- Backs the rubber safety edge round the front of a driverless truck.
- Datum: the truck's centreline and the foremost point of the rubber; x rearward.
- The edge is 22 mm high and 26 mm deep, and is glued to the rail's outer face, its middle 54 mm above the floor.
- Six welded lugs meet the rail's inner face: four at x 46, y ±100 and ±300, and two at x 219, y ±439.
- The body's sides are at y ±400. The rubber may reach y ±550 and has to cover the sides back to at least x 350.
- The edge's lead, 4 mm thick, passes straight back through the rail at y 130.
- Worst push from the front: 2.7 kN, the drive's peak.
- 400 a year.

The rubber edge needs a flat, unbroken face to stick to, so the rail is one square tube, 20 x 20 x 2 mm in S235 with two bends. Joining separate lengths would put seams under the rubber.

Each bend has a 110 mm radius on the centreline, over five times the tube's width. It turns 98°, not 90°, so the sides lean in and the ends finish about 15 mm from the body, where little can catch when the truck backs out.

The longest span is the 297 mm round a corner. As a continuous rail it sees 2.7 kN x 297 / 8 = 100 N m, or about 145 MPa. The weak spot is the 156 mm free end behind each side lug, which yields at roughly 1 kN pushed sideways. A 7 mm hole through both walls takes the lead and its grommet.

The part in build123d (millimetres):

```python
"""Bumper rail."""

import math
from build123d import *

WIDTH = 989
BUMPER_Z, BUMPER_R, BUMPER_BEND, BUMPER_SIDE, EDGE_DEEP, RAIL, RAIL_WALL, RAIL_R = 54, 110, 98, 236, 26, 20, 2, 4
BUMPER_WAY = 130
SMALL_GROMMET = 7
X = Vector(1, 0, 0)
Z = Vector(0, 0, 1)
SIDES = (-1, 1)
CUT = Mode.SUBTRACT
STANDING = (Align.CENTER, Align.CENTER, Align.MIN)


def sin(degrees):
    return math.sin(math.radians(degrees))


def cos(degrees):
    return math.cos(math.radians(degrees))


def tan(degrees):
    return math.tan(math.radians(degrees))


def pose(at, way, across=None):
    """The place at a point whose own Z points along way."""
    return Location(Plane(at, x_dir=across, z_dir=way))


def outline(*corners):
    """A face inside corners (u, v); a third number rounds that corner."""
    points, turns, edges = [Vector(*c[:2]) for c in corners], [], []
    for k, (corner, p) in enumerate(zip(corners, points)):
        if len(corner) > 2 and corner[2]:
            a, b = (points[k - 1] - p).normalized(), (points[(k + 1) % len(points)] - p).normalized()
            half = math.acos(a.dot(b)) / 2
            reach, bulge = corner[2] / math.tan(half), corner[2] * (1 / math.sin(half) - 1)
            turns.append((p + a * reach, p + (a + b).normalized() * bulge, p + b * reach))
        else:
            turns.append((p,))
    for turn, following in zip(turns, turns[1:] + turns[:1]):
        if len(turn) == 3:
            edges.append(Edge.make_three_point_arc(*turn))
        if (following[0] - turn[-1]).length > 1e-6:
            edges.append(Edge.make_line(turn[-1], following[0]))
    return Face(Wire(edges))


def oblong(u0, u1, v0, v1, r=0):
    return outline((u0, v0, r), (u1, v0, r), (u1, v1, r), (u0, v1, r))


def bosses(spots, way, d, length, mode=Mode.ADD):
    with Locations(*[pose(p, way) for p in spots]):
        Cylinder(d / 2, length, align=STANDING, mode=mode)


def holes(spots, way, d, depth):
    bosses(spots, way, d, depth, CUT)


RAIL_X = EDGE_DEEP + RAIL / 2
RAIL_Y = WIDTH / 2 - RAIL_X - BUMPER_R  # where the bumper's corners begin
RAIL_ENDS = [Pos(RAIL_X + BUMPER_R, s * RAIL_Y) * Rot(0, 0, -s * BUMPER_BEND) for s in SIDES]


def bumper_sweep(section, hollow):
    """Sweeps a hollow section (outward, up) along the middle of the bumper's rail."""
    ends = [(p * Pos(-BUMPER_R, s * BUMPER_SIDE)).position for p, s in zip(RAIL_ENDS, SIDES)]
    reach = RAIL_Y + BUMPER_R * tan(BUMPER_BEND / 2)
    outward = Vector(-cos(BUMPER_BEND), -sin(BUMPER_BEND))
    start = Plane(ends[0] + Z * BUMPER_Z, x_dir=outward, z_dir=outward.cross(Z))
    with BuildPart() as swept:
        with BuildLine(Plane.XY.offset(BUMPER_Z)) as middle:
            FilletPolyline(tuple(ends[0])[:2], (RAIL_X, -reach), (RAIL_X, reach), tuple(ends[1])[:2], radius=BUMPER_R)
        sweep(start * section, middle.wire())
        sweep(start * hollow, middle.wire(), mode=CUT)
    return swept.part


out, inside = RAIL / 2, RAIL / 2 - RAIL_WALL
with BuildPart() as rail:
    add(bumper_sweep(oblong(-out, out, -out, out, RAIL_R), oblong(-inside, inside, -inside, inside, RAIL_R - RAIL_WALL)))
    holes([(EDGE_DEEP, BUMPER_WAY, BUMPER_Z)], X, SMALL_GROMMET, RAIL)

result = rail.part
```
